On the back of a prosthetic hand, each finger's coupling link swings on a metal post that would otherwise show and catch on cloth, and this piece covers it. From the axis of the link's 2 mm pin, the post is 7 mm wide, reaches 2 mm to the back, to the palm side and, with a half-round top, toward the fingertip, and stands on a shoulder 4.4 mm toward the wrist; the link's yoke is 10 mm wide inside, and its bridge passes 4.5 mm from the pin's axis in the middle and 2.9 mm at the sides. It carries no working load but meets knocks, sweat and splashes, and 4,000 a year are wanted, four for each of 500 right and 500 left hands.

The cover has to fill the yoke without touching it. At 9.4 mm wide it leaves 0.3 mm on each side.

Its outside is a barrel, 4.7 mm in radius at the middle and 3.6 mm at the ends, so that it follows the arch of the yoke's bridge. The barrel's centre lies 1.2 mm wristward of the pin, which brings its crown to 3.5 mm from the pin's axis and leaves about 1 mm under the bridge.

A curved cap in these numbers suits moulding, and painted PC-ABS takes knocks. The pocket for the post is 7.24 mm wide at the foot and tapers by 0.7 degrees to 7.08 mm at the top, for its core draws out through the open foot. That leaves side walls of about 1.1 mm. The cap goes onto the post from the fingertip side. The pocket's top follows the post's half-round top, 0.1 mm off it. Under a flat top the roof, 1.4 mm thick at the crown, would thin toward the pocket's upper corners to 0.1 mm on the palm side and 0.25 mm at the back, which won't fill and would crack at a knock. On the palm side the round top would run the roof out to a feather edge, so that edge is cut off level, 1.6 mm above the pin's axis; the outer rim stays flush with the post's front and keeps the post covered. The roof is 0.7 mm at its thinnest and 0.6 mm at that front edge; the foot's back corners end in a 0.5 mm edge, which thickens to 0.8 mm within 0.3 mm. The link's own pin passes through a 2.15 mm cross hole, made by side cores, and keeps the cap on; glue stops it rattling.

The model, in build123d:

```python
"""Knuckle cap. Origin on the finger's knuckle axis, midway across the post: x along the axis, y toward the palm, z toward the fingertip.
The axis of the link's pin lies at YOKE_PIN (y, z)."""

import math
from build123d import *

YOKE_PIN = (-6.3, 7.6)
POST_W, POST_BACK, POST_FRONT = 7, -8.3, -4.3
CAP_AT, CAP_W, CAP_R, CAP_END_R, CAP_FOOT = (-6.4, 6.4), 9.4, 4.7, 3.6, 3.2
CAP_BORE = 2.15
X = Vector(1, 0, 0)
Y = Vector(0, 1, 0)
CUT, KEEP = Mode.SUBTRACT, Mode.INTERSECT


def closed(corners):
    """A face from corners that are each a point, or the three points of an arc, with lines between them."""
    edges = []
    for corner, following in zip(corners, corners[1:] + corners[:1]):
        if len(corner) == 3:
            edges.append(Edge.make_three_point_arc(*corner))
        if (following[0] - corner[-1]).length > 1e-6:
            edges.append(Edge.make_line(corner[-1], following[0]))
    face = Face(Wire(edges))
    return face if face.normal_at().Z > 0 else -face


def outline(points):
    """A sketch through corners (u, v) or (u, v, fillet radius)."""
    corners = []
    for before, point, after in zip(points[-1:] + points[:-1], points, points[1:] + points[:1]):
        p = Vector(*point[:2])
        if len(point) == 2:
            corners.append([p])
            continue
        a, b = (Vector(*before[:2]) - p).normalized(), (Vector(*after[:2]) - p).normalized()
        half, r = math.acos(a.dot(b)) / 2, point[2]
        corners.append([p + a * (r / math.tan(half)), p + (a + b).normalized() * (r / math.sin(half) - r), p + b * (r / math.tan(half))])
    return closed(corners)


def across(sketch, x0, x1=None):
    """A (y, z) sketch extruded from x0 to x1, or x0 wide about the middle."""
    x0, x1 = (-x0 / 2, x0 / 2) if x1 is None else (x0, x1)
    return Solid.extrude(Plane.YZ.offset(x0) * sketch, X * (x1 - x0))


def deep(sketch, y0, y1, taper=0):
    """An (x, z) sketch extruded from y0 to y1, narrowing by taper degrees."""
    face = Plane.XZ.offset(-y0) * sketch
    return Solid.extrude_taper(face if y1 < y0 else -face, Y * (y1 - y0), taper) if taper else Solid.extrude(face, Y * (y1 - y0))


def rod(at, along, d, length, draft=0):
    """A cylinder, or with draft a cone that widens on its way."""
    plane = Plane(at, z_dir=along)
    return Solid.make_cone(d / 2, d / 2 + length * math.tan(math.radians(draft)), length, plane) if draft else Solid.make_cylinder(d / 2, length, plane)


def hole(at, along, d, depth, draft=0):
    add(rod(at, along, d, depth, draft), mode=CUT)


def cap_pocket():
    """Room for the post, 0.1 off its round top. It narrows upward, for the core draws out through the foot."""
    (y, z), half, foot, draft = YOKE_PIN, POST_W / 2 + 0.12, CAP_FOOT - 0.1, math.tan(math.radians(0.7))
    r, back, top = POST_FRONT - y + 0.1, POST_BACK - 0.05, z + 3
    edge = z + 1.6  # the roof's front edge is cut off level here
    heel, less = z + math.sqrt(r ** 2 - (back - y) ** 2), (top - foot) * draft
    side = closed([[Vector(back - (heel - foot) * draft, foot)], [Vector(0, foot)], [Vector(0, edge)],
                   [Vector(y + math.sqrt(r ** 2 - (edge - z) ** 2), edge), Vector(y, z + r), Vector(back, heel)]])
    return across(side, 10) & deep(outline([(-half, foot), (half, foot), (half - less, top), (less - half, top)]), -10, 1)


(y, z), half = CAP_AT, CAP_W / 2
with BuildPart() as cap:
    with BuildSketch(Plane((0, y, z))):
        add(closed([[Vector(half, 0)], [Vector(half, CAP_END_R), Vector(0, CAP_R), Vector(-half, CAP_END_R)], [Vector(-half, 0)]]))
    revolve(axis=Axis((0, y, z), X))
    add(across(outline([(-20, CAP_FOOT + 0.25), (y, CAP_FOOT), (POST_FRONT, CAP_FOOT + 0.04), (POST_FRONT, 20), (-20, 20)]), 20), mode=KEEP)
    add(cap_pocket(), mode=CUT)
    hole((-10, *YOKE_PIN), X, CAP_BORE, 20)

result = cap.part
```
